The lead to a forklift's sliding fork has to cross over a guide tube, and it needs a fixed eye there. The tube lies in front of a vertical steel plate and stands 34 mm higher than the plate's top edge. The eye's centre is 66 mm above that edge and 36.5 mm in from the plate's end, and takes a push-in grommet with a 20 mm neck about 6.5 mm long. The part goes on the plate's rear face, where a carriage bar slides past with its top 94 mm below the edge. Assume that someone pulls on the lead with 200 N.

A flat strip standing up from the plate's rear face puts the eye where the lead crosses. The hole's lower edge is then 22 mm above the tube.

The strip is 57 mm wide and 163 mm high. Of that, 44 mm overlaps the plate for welding, and its lower end stays 50 mm above the sliding bar. The thickness of 6.35 mm fills the grommet's neck, and it is strong enough: 200 N at 66 mm gives 34 MPa at the plate's edge. I use S355 plate, with outline and hole laser cut in one pass. The 5 mm corner radii leave no sharp points beside the cables.

The part in OpenSCAD (millimetres):

```openscad
// Loom ear, drawn in its place on the truck, z up.
//
// The plate's top edge is at z = 879, its end at y = 620 and its rear face at x = BACK_REAR; the tube lies toward -x.

$fn = 96;

QUARTER = 6.35;
GAUGE_5_16 = 7.94;
PLATE_38 = 38.1;
GROMMET_D = 20;
BAR_BACK = -337.7;
BAR_FRONT = BAR_BACK - PLATE_38;
BACK_REAR = BAR_FRONT - GAUGE_5_16;
EAR_Y = [555, 612];
EAR_Z = [835, 998];
EAR_RADIUS = 5;
EAR_HOLE = 945;

module rect(u0, u1, v0, v1, radius) {
    translate([u0 + radius, v0 + radius])
        offset(r = radius)
            square([u1 - u0 - 2 * radius, v1 - v0 - 2 * radius]);
}

module ear() {
    translate([BACK_REAR, 0, 0])
        rotate([90, 0, 90])
            linear_extrude(height = QUARTER)
                difference() {
                    rect(EAR_Y[0], EAR_Y[1], EAR_Z[0], EAR_Z[1], EAR_RADIUS);
                    translate([(EAR_Y[0] + EAR_Y[1]) / 2, EAR_HOLE])
                        circle(d = GROMMET_D);
                }
}

ear();
```
